A pair of these beams, facing each other, clamps a transformer's upper yoke and holds down its coils, in oil; 240 are needed a year. From mid-length, the yoke-side face and the underside, M20 yoke bolts pass at x = ±905, 123 mm up; 62 mm out, M20 pressure screws at ±140, ±560 and ±840 push up with 27.5 kN each against M20 tie rods at ±350 and ±1025, all through a 56 × 30 mm bar welded along the beam; and tension bands 60 mm wide cross at ±265. Core and coils, about 7 t, hang on M24 studs in 90 × 70 × 30 mm blocks, undersides 290 mm up, at −980 and 400 on one beam and 980 and −400 on its partner, or on shackles at ±700, 290 mm up; busbar supports take M10 bolts at ±200, 80 and 232 mm up, and the cover lies 370 mm up.

Clamping needs an upright web, and the screws need a shelf at its foot, so 12 mm plate is folded once into an angle, 330 mm high and 100 mm wide.

Six notches, 90 mm wide and 105 mm deep, are cut in the web's top edge. Those at ±265 let the bands down onto the yoke. The others take the hanging blocks in line with the web, so the weight doesn't twist it, and leave 65 mm below each block for stud and nut. Holes and notches are symmetrical, so one part serves both sides; two block notches stay empty.

At a band's notch 225 mm of height is left. There the screws cause 27,500 × 130 / 137,000 = 26 MPa. The flange is worse off, most of all at the tie rods at ±350. Each holds 27.5 kN from the screw on its inner side and 27,500 × (465 + 185) / 675 = 26,500 N from the two on its outer side, about 54 kN in all. With the bar spreading that over some 420 mm, the distance between the screws on either side, the flange sees 54,000 × 50 / (420 × 12² / 6) = 268 MPa. That is above S235's yield, hence S355; without the bar, S355 wouldn't do either.

The flange holes are drilled after folding.

The part in build123d (millimetres):

```python
"""Upper frame. It fits either side; the holes over the outer limbs take shackles."""

from build123d import *

FLOOR_T = 15
SKID_H = 160
FLOOR_Z = SKID_H + FLOOR_T
LIMB_PITCH = 700
WINDOW_H = 1090
PACKETS = [(340, 82), (320, 141), (290, 195), (250, 243), (200, 285), (140, 320)]  # strip width, stack across it
YOKE_H = PACKETS[0][0]
LIMB_X = (-LIMB_PITCH, 0, LIMB_PITCH)
SOLE_T = 20
SOLE_PAD_T = 8
LOW_YOKE_Z = FLOOR_Z + SOLE_T + SOLE_PAD_T + YOKE_H / 2
YOKE_SPAN = WINDOW_H + YOKE_H
TOP_YOKE_Z = LOW_YOKE_Z + YOKE_SPAN
FRAME_L = 2120
FRAME_H = 330
FRAME_W = 100
FRAME_T = 12
TOP_FRAME_Z = 1680
FRAME_HOLE_OUT, TIE_X, PRESS_X = 62, (-1025, -350, 350, 1025), [x + s * 140 for x in LIMB_X for s in (-1, 1)]
YOKE_BOLT_X = (-905, 905)  # through spacers as long as the pressed stack is thick, so that they don't bow the frames
YOKE_BAND_X = (-265, 265)
HANGER_X = (-980, 400)
HANGER_Z = 1970
HANGER_BLOCK = (90, 70, 30)
NOTCH_H = 105
NOTCH_R = 15
NOTCH_X = [s * x for x in HANGER_X for s in (-1, 1)] + list(YOKE_BAND_X)
BUS_CLEAT_X = 200
BUS_CLEAT_BOLTS = (1760, 1912)


def folded(points, thickness, width, radius, plane=Plane.XZ, edge=0):
    """A strip whose middle runs through points of the plane, astride that plane; radius is inside the bends, and edge on its long edges."""
    spots = [plane.from_local_coords(p) for p in points]
    with BuildPart() as part:
        with BuildLine() as path:
            FilletPolyline(*spots, radius=radius + thickness / 2)
        with BuildSketch(Plane(spots[0], x_dir=plane.z_dir, z_dir=spots[1] - spots[0])) as section:
            Rectangle(width, thickness)
            if edge:
                fillet(section.vertices(), edge)
        sweep(path=path.wire())
    return part.part


def drill(start, way, d, depth):
    """The room of a hole, or a round boss."""
    return Solid.make_cylinder(d / 2, depth, Plane(start, z_dir=way))


UP = (0, 0, 1)
FAR = (0, 1, 0)


def clamp_frame(points, web_holes, flange_holes):
    """Folded plate along x; the web's back lies on y = 0."""
    with BuildPart() as part:
        add(folded(points, FRAME_T, FRAME_L, 20, Plane.YZ))
        for x, z, d in web_holes:
            add(drill((x, 0, z), FAR, d, FRAME_T), mode=Mode.SUBTRACT)
        for x, z, d in flange_holes:
            add(drill((x, FRAME_HOLE_OUT, z), UP, d, FRAME_T), mode=Mode.SUBTRACT)
    return part.part


m = FRAME_T / 2
web = [(x, z - TOP_FRAME_Z, 22) for x, z in [(x, TOP_YOKE_Z) for x in YOKE_BOLT_X] + [(x, HANGER_Z) for x in LIMB_X[::2]]]
web += [(s * BUS_CLEAT_X, z - TOP_FRAME_Z, 10) for z in BUS_CLEAT_BOLTS for s in (-1, 1)]
with BuildPart() as part:
    add(clamp_frame([(FRAME_W, m), (m, m), (m, FRAME_H)], web, [(x, 0, 21) for x in (*PRESS_X, *TIE_X)]))
    with BuildSketch(Plane.XZ):
        with Locations([(x, FRAME_H) for x in NOTCH_X]):
            RectangleRounded(HANGER_BLOCK[0], 2 * NOTCH_H, NOTCH_R)
    extrude(amount=-FRAME_T, mode=Mode.SUBTRACT)

result = part.part
```
